The transfer slide of an overhead vehicle has three nested stages. Before the vehicle travels, an optical sensor at each end must see that the lowest stage is home. This part holds one sensor under the top plate; 600 are needed a year.

Measured from the plate's underside and the slide's middle, with y along the stroke:
- Sensor: 30 × 12 × 8, lens in its large face, 8 mm off centre. It sees from 5 to 25 mm, and is held by one M3 screw, 11 mm from the lens, and a 2.4 mm peg between the two, 7 mm from the screw.
- The lens looks straight down at y 180. Its target lies 52 mm below the plate, behind a 6 mm hole in the middle stage, whose upper face is 35 mm below.
- End plates of the middle stage sweep past on both sides, from 14.5 mm off the centre line outward.
- The top plate has holes for M5 at y 150 and 174.
- A fixed end cover, its inner face at y 192, needs a hold for an M3 screw 7 mm below the plate.

Height is what matters here. At 24 mm, the 8 mm sensor under the block has its lens 32 mm below the top plate. That is 20 mm from the target, inside the 25 mm range, and 3 mm above the moving middle stage. A block under 19 mm would put the target out of range; one of 27 mm would touch the stage.

It is 20 mm wide, so the end plates pass with 4.5 mm to spare on each side. Its 50 mm of length takes two M5 threads from above, 24 mm apart, and brings its end face to y 192, where one M3 thread holds the middle of the end cover.

Underneath are a blind M3 thread and a 2.5 mm hole for the sensor's peg, which keeps it from turning on its single screw.

It is a plain block of 6061-T6, milled on both sides and left bare, with the end thread cut in a jig. The same piece, turned round, serves the other end.

CAD program (CadQuery, mm):

```python
"""Sensor block. The origin lies on the top plate's underside, at the block's middle: y 0 here is y 167 from the slide's middle."""

import cadquery as cq

ROOF_T = 12
PANEL = 3
PITCH = {3: 0.5, 5: 0.8}
SINK = 5.5  # depth of the roof screws' counterbore

TOP = cq.Plane.XY()
END = cq.Plane(origin=(0, 25, 0), xDir=(-1, 0, 0), normal=(0, 1, 0))
HOME_SENSOR = cq.Plane(origin=(0, 5, -24), xDir=(0, 1, 0), normal=(0, 0, -1))


def tapped(body, plane, points, size, reach, spare=3):
    """Threads at the major diameter; a blind one runs 2 pitches past the screw, and its drill some spare pitches more."""
    pitch = PITCH[size]
    depth = reach + 2 * pitch
    seats = cq.Workplane(plane)
    return (
        body.copyWorkplane(seats)
        .pushPoints(points)
        .hole(round(size - pitch + 0.01, 1), depth + spare * pitch)
        .copyWorkplane(seats)
        .pushPoints(points)
        .hole(size, depth)
    )


def make_sensor_block():
    body = cq.Workplane("XY").box(20, 50, 24).translate((0, 0, -12))

    # M5 x 16 screws from the roof, M3 x 8 screw of the end cover
    body = tapped(body, TOP, [(0, -17), (0, 7)], 5, 16 - (ROOF_T - SINK))
    body = tapped(body, END, [(0, -7)], 3, 8 - PANEL)

    # A thread for the sensor's screw, and a hole for the peg that keeps it from turning
    body = tapped(body, HOME_SENSOR, [(-3, 0)], 3, 8 - 4, spare=2)
    return (
        body.copyWorkplane(cq.Workplane(HOME_SENSOR))
        .pushPoints([(4, 0)])
        .hole(2.5, 3)
    )


result = make_sensor_block()
```
